Each end of a water-cooled laser pump chamber needs a head that seals tube, rod and lamp, and brings water in or out. One design serves both ends, the second turned half round about the x axis. 400 a year.

Datum: rod axis; x toward the lamp, y outward from the chamber's middle, z up.
- Tube: 50 mm outside, centred at x 9, ends at y 62, with its own O-ring.
- Flow tubes, 13 / 11 mm, round rod and lamp, end at y 63; hold them.
- Reflector: 41.4 mm outside, in the tube's 42 mm bore; water must reach the gap round it too.
- Rod: 7 mm, ends at y 72.5; O-ring 2 mm thick, just inboard of y 70.
- Lamp: 8 mm, at x 18, passes through; O-ring 2 mm thick, at the outer face, y 91.
- Behind the rod's O-ring: a back-up ring, 10.2 mm outside, from y 70 to 73, then a ferrule whose flange, 14.8 mm and 2 mm thick, lies flush in the outer face.
- A gland plate on the outer face holds ferrule and lamp O-ring; M4 screws at x 9, z ±22.
- Hose elbow M12x1 from the left at y 74, z 13.5.
- Tie rods M4 at x -9 and 27, z ±24. Base 29 mm below the axis; M4 screws at x -17 and 35, y 85.
- Deionised water, 2 bar.

Deionised water attacks brass and bare aluminium, so the block is 304 stainless, milled from 64 x 37 x 58 mm.

A 50.2 mm seat, 8 mm deep, takes the tube. Behind it lies an upright oblong water room, 29 x 46 mm and 4 mm deep, that feeds both flow tubes and, at its top and bottom, the gap round the reflector. Seats of 13.5 mm, 1.5 mm deep, overlap its edge and leave small ledges that hold the glass lengthwise.

The seal bores are 10.3 mm for the rod and 11.3 mm for the lamp. Both leave 1.65 mm for a 2 mm ring, a squeeze of 17.5%. The rod's bore goes 23.6 mm deep, because the rod ends inside the block; 1.4 mm of metal remains before the water room.

Water enters by an 11 mm side bore that meets a 9.5 mm passage. The base screws' holes are counterbored from above and below, so the block works either way up. At 2 bar the tube's end load is 0.2 x 1,963 = 390 N, about 100 N a tie rod.

The model, in CadQuery:

```python
"""Chamber block. An end of the pump chamber, from y = 0 outward (the inner face, y 54 in the brief): seats of the tube and the flow tubes, water room, and glands for rod and lamp."""

import cadquery as cq


def both(v, about=0):
    return (about - v, about + v)


PITCH, CLEAR, CBORE = 0.7, 4.5, 8  # M4
LEAD_IN = 0.5
LAMP_X = 18
CHAMBER_HALF = 91
END_BLOCK = (64, 37, 58)
TUBE_D = 50
TUBE_L = 124
CHAMBER_X = LAMP_X / 2
ROD_END = 73
FLOW_TUBE, FLOW_TUBE_SEAT = (11, 13, TUBE_L + 2), (13.5, 1.5)
WATER_ROOM = (LAMP_X + FLOW_TUBE[0], 46, 4)  # an upright oblong: it feeds both flow tubes and, past the rim, the jacket round the reflector
FERRULE_FLANGE = (15, 2)
CHAMBER_BOLTS, GLAND_SCREW_Z, PORT = (both(26, CHAMBER_X), 85), 22, (74, 13.5)
TIE_RODS, SEAL_GROOVE, BACKUP_RING = (both(18, CHAMBER_X), both(24)), 2.6, (7.2, 10.2, 3)

w, t, h = END_BLOCK
room_w, room_h, room_deep = WATER_ROOM
inner = CHAMBER_HALF - t
floor = TUBE_L / 2 - inner

# XZ looks along -y: cuts from the front and the floor are negative, from the back positive
front = cq.Workplane("XZ")
seat_floor = cq.Workplane("XZ", origin=(0, floor, 0))
back = cq.Workplane("XZ", origin=(0, t, 0))
side = cq.Workplane("YZ", origin=(CHAMBER_X - w / 2, 0, 0))
bottom = cq.Workplane("XY", origin=(0, 0, -h / 2))
top = cq.Workplane("XY", origin=(0, 0, h / 2))

# block, with the tube's seat and its lead-in
body = (
    cq.Workplane("XY", origin=(CHAMBER_X, 0, 0))
    .box(w, t, h, centered=(True, False, True))
    .copyWorkplane(front)
    .pushPoints([(CHAMBER_X, 0)])
    .circle((TUBE_D + 0.2) / 2)
    .cutBlind(-floor)
    .faces("<Y")
    .edges("%CIRCLE")
    .chamfer(LEAD_IN)
)

# flow tube seats and water room
body = (
    body.copyWorkplane(seat_floor)
    .pushPoints([(0, 0), (LAMP_X, 0)])
    .circle(FLOW_TUBE_SEAT[0] / 2)
    .cutBlind(-FLOW_TUBE_SEAT[1])
    .copyWorkplane(seat_floor)
    .pushPoints([(CHAMBER_X, 0)])
    .slot2D(room_h, room_w, 90)
    .cutBlind(-room_deep)
)

# glands for rod and lamp
for x, d, groove in ((0, 7, CHAMBER_HALF - ROD_END + BACKUP_RING[2] + SEAL_GROOVE), (LAMP_X, 8, SEAL_GROOVE)):
    for bore, depth in ((d + 0.3, t), (d + 3.3, groove)):
        body = body.copyWorkplane(back).pushPoints([(x, 0)]).circle(bore / 2).cutBlind(depth)
body = body.copyWorkplane(back).circle(FERRULE_FLANGE[0] / 2).cutBlind(FERRULE_FLANGE[1])

# port
port_at = (PORT[0] - inner, PORT[1])
body = (
    body.copyWorkplane(front)
    .pushPoints([(CHAMBER_X, PORT[1])])
    .circle(9.5 / 2)
    .cutBlind(-(PORT[0] - inner + 6))
    .copyWorkplane(side)
    .pushPoints([port_at])
    .circle(12 / 2)
    .cutBlind(18)  # M12 x 1
    .copyWorkplane(side)
    .pushPoints([port_at])
    .circle(11 / 2)
    .cutBlind(w / 2 + 6)
)

# tie rods, and tapped holes for the gland screws: the thread, and the drilled core two pitches deeper
gland_screws = [(CHAMBER_X, z) for z in both(GLAND_SCREW_Z)]
body = (
    body.copyWorkplane(back)
    .pushPoints([(x, z) for x in TIE_RODS[0] for z in TIE_RODS[1]])
    .circle(CLEAR / 2)
    .cutBlind(t)
    .copyWorkplane(back)
    .pushPoints(gland_screws)
    .circle(4 / 2)
    .cutBlind(8.5)
    .copyWorkplane(back)
    .pushPoints(gland_screws)
    .circle((4 - PITCH) / 2)
    .cutBlind(8.5 + 2 * PITCH)
)

# chamber bolts, counterbored at both ends
bolts = [(x, CHAMBER_BOLTS[1] - inner) for x in CHAMBER_BOLTS[0]]
result = (
    body.copyWorkplane(bottom)
    .pushPoints(bolts)
    .circle(CLEAR / 2)
    .cutBlind(h)
    .copyWorkplane(bottom)
    .pushPoints(bolts)
    .circle(CBORE / 2)
    .cutBlind(6)
    .copyWorkplane(top)
    .pushPoints(bolts)
    .circle(CBORE / 2)
    .cutBlind(-6)
)
```
